A fingertip has to work a small switch on a circuit board behind a sealed 2 mm cover plate, and this part passes the push through a 14 mm hole while keeping oil and coolant mist out. Measured from the plate's outer face, the switch's top lies 33.6 mm below, on the hole's axis; outside, a guard 8 mm high leaves an opening 21 mm wide round the part, and the button must stay below the guard's face. Each robot has seven, so 7,000 are needed a year, and they must go in from outside by hand.

Sealing, springing back and pushing can all be done by one piece of rubber. NBR stands oil, and at 7,000 a year a press mould is justified.

A rim of 19 mm lies on the plate and clears the guard by 1 mm. Below it a plug of 14.8 to 14.9 mm squeezes into the 14 mm hole, and its end tapers so that it can be pushed in. The stem runs down to 32.6 mm below the plate's face. That leaves 1 mm to the switch, so the cap cannot hold it pressed.

A ring-shaped gap separates stem and plug. Only a skin 0.4 mm thick joins them at the top, and it has to flex when the 7 mm nose is pressed. The nose stands 4.5 mm above the plate, which is 3.5 mm below the guard's face.

A thicker skin would be too stiff for a fingertip. At 1.2 mm, round a stem of 8 mm, it would be only 1.4 mm wide, and with a shear modulus of about 1 MPa its 35 mm² would take 35 x 1 / 1.4 = 25 N to give the 1 mm before the stem even touches the switch. With the nose and the top of the stem at 7 mm, the skin is 1.9 mm wide, and at 0.4 mm thick its 11 mm² take 11 x 1 / 1.9 = 6 N.

The part in CadQuery (millimetres):

```python
"""Release button."""

import cadquery as cq

GASKET = 0.8

RECESS_FLOOR = 196
RECESS_FACE = 325
RECESS_SHEET = 4
RECESS_OUTSIDE = RECESS_FACE + GASKET + RECESS_SHEET
BOARD_SEAT = RECESS_FLOOR + 34
STANDOFF, BOARD = 60, 2
BUTTON_HOLE = 14
SWITCH_HEIGHT, BUTTON_GAP = 5, 1


def make_release_button():
    """A rubber cap that seals its hole; a diaphragm carries the stem that presses the switch.
    z = 0 is the plate's inner face, 2 mm below its outer face; +z points outward."""
    r = BUTTON_HOLE / 2
    tip = BOARD_SEAT + (BOARD + STANDOFF) + BOARD + SWITCH_HEIGHT + BUTTON_GAP - (RECESS_OUTSIDE + GASKET)
    # the diaphragm is 0.4 thick and 1.9 wide, so that a fingertip can flex it
    profile = [
        (0, tip), (3.4, tip), (3.5, 3.8), (5.4, 3.8), (5.6, -2), (r - 0.2, -2), (r + 0.4, 0),
        (r + 0.45, 2), (9.5, 2), (9.3, 4.2), (3.5, 4.2), (3.3, 6.5), (0, 6.5),
    ]
    return (
        cq.Workplane("XZ")
        .polyline(profile)
        .close()
        .revolve(360, (0, 0, 0), (0, 1, 0))
        # the flange's upper rim
        .edges(cq.selectors.RadiusNthSelector(-2))
        .fillet(0.8)
        # the rim of the fingertip pad
        .edges(">Z")
        .fillet(1)
    )


result = make_release_button()
```
